Wires with thin PTFE insulation, in a bundle of 3.1 mm, pass through a hardened steel tube in a robot joint and twist by up to 270° either way. This liner keeps them off the tube's edge. The tube's bore is 12.5 mm, and its end is the datum. In some places a fixed circuit board, 1.6 mm thick with a 13.5 mm hole, lies 2 mm beyond that end while the tube turns at up to 30 rpm; there the wires must also be kept off the board's edge, and the liner must not be able to work its way out. Five go into each arm, 1,500 a year.

The liner has to be smooth against PTFE and should wear little if it brushes the board. Acetal suits both, and a bar lathe makes the whole piece at 1,500 a year without a mould.

A 7 mm plug, 12.58 mm across, presses into the 12.5 mm bore. The 10.5 mm hole leaves ample room for the 3.1 mm bundle to twist, and its edges are chamfered at both ends, by 0.6 mm at the outer one.

A collar, 15.6 mm across and 1 mm thick, stops on the tube's end. It is wider than the board's 13.5 mm hole and lies 1 mm under the board, so the liner is captive. Beyond the collar a 12.5 mm neck passes through the board with 0.5 mm all round, and stands 0.5 mm proud of it to cover the edge.

The model, in CadQuery:

```python
"""Large cable sleeve. The tube's end is at z = 97; the plug lies below it, and the board's near face is at z = 99."""

import math
import cadquery as cq


class Large:
    """Cartridge of J1 to J3. z runs from the output face to the board"""
    tube, tube_bore = 15, 12.5
    ring_to = 96.7
    board_z = 99


BOARD_T = 1.6


def chamfered(points):
    """Corners (r, z); a third number is the chamfer there."""
    out = []
    for before, here, after in zip(points[-1:] + points[:-1], points, points[1:] + points[:1]):
        for other in (before, after) if len(here) > 2 else ():
            share = here[2] / math.dist(here[:2], other[:2])
            out.append((here[0] + (other[0] - here[0]) * share, here[1] + (other[1] - here[1]) * share))
        if len(here) == 2:
            out.append(here)
    return out


def sleeve_profile(j):
    """Its collar is captive under the board."""
    tight, bore, shoulder, top = j.tube_bore / 2 + 0.04, j.tube_bore / 2 - 1, j.ring_to + 0.3, j.board_z + BOARD_T + 0.5
    return [(bore, shoulder - 7, 0.3), (tight, shoulder - 7, 0.4), (tight, shoulder), (j.tube / 2 + 0.3, shoulder), (j.tube / 2 + 0.3, shoulder + 1),
            (j.tube_bore / 2, shoulder + 1), (j.tube_bore / 2, top, 0.2), (bore, top, 0.6)]


profile = sleeve_profile(Large)

result = cq.Workplane("XZ").polyline(chamfered(profile)).close().revolve(360, (0, 0), (0, 1))
```
